Under the long edges of a hatch cover we need something for its screws to hold in and its seal to lie on. Take the middle of the hatch's side as datum for lengths, and the hatch's centre line for widths.

The roof is 3 mm sheet; its opening ends 507.6 mm from the centre line. The cover's folded skirt has its inner face at 542.7 and stands on the roof. The cover's underside is 13.5 mm above the roof. Between lies a 6 mm sponge seal that wants squeezing to about 4, with 22 mm eyes round the screws, centred at 525.3 mm.

M6 x 14 screws come through 9 mm holes in the 2.3 mm cover at 0, ±250 and ±500 mm. Other pieces serve the front and rear edges; 1,275.2 mm is free between them. Rain and hosing; IP55. Sixty a year.

A flat bar gives thread and sealing face in one, so this is 25.4 x 9.525 mm S235 bar, sawn to 1,275.2 mm and tapped.

Its height leaves 4 mm under the cover, the squeeze the sponge wants. Its width carries the 22 mm eyes with 1.7 mm to spare on each side and keeps 4.7 mm from the skirt.

Five M6 threads go right through, at 0, ±250 and ±500 mm. The screw uses 7.7 mm of them and ends 1.8 mm above the roof, so the sheet needs no holes. The cover's 9 mm holes forgive a bar that is welded up to 1.5 mm out of place, so the bar needs no machining after welding.

The part in build123d (millimetres):

```python
"""Front side bar. x = 0 is the middle of the hatch's side; y = 0 lies 525.3 from the hatch's centre line; z = 0 is the roof."""

from functools import cache
from build123d import *

COAMING_W = 25.4
COAMING_H = 9.525
COAMING_IN = 7
HATCH_LENGTH = {"Front": 1340, "Middle": 568, "Slope": 250, "Tail": 266}  # outside length of each cover; this bar serves the front one
SIDE_SCREWS = {"Front": (-500, -250, 0, 250, 500), "Middle": (), "Slope": (0,), "Tail": (-59, 59)}
LOW = (Align.CENTER, Align.CENTER, Align.MIN)


def side_bar_length(hatch):
    return HATCH_LENGTH[hatch] - 2 * (COAMING_IN + COAMING_W)


def tapped_bar(length, width, height, thread, holes):
    """A flat bar along x, tapped through."""
    with BuildPart() as bar:
        Box(length, width, height, align=LOW)
        if holes:
            with Locations(*((x, 0, height) for x in holes)):
                Hole(thread / 2)
    return bar.part


def side_bar(hatch):
    return tapped_bar(side_bar_length(hatch), COAMING_W, COAMING_H, 6, SIDE_SCREWS[hatch])


@cache
def make_front_side_bar():
    return side_bar("Front")


result = make_front_side_bar()
```
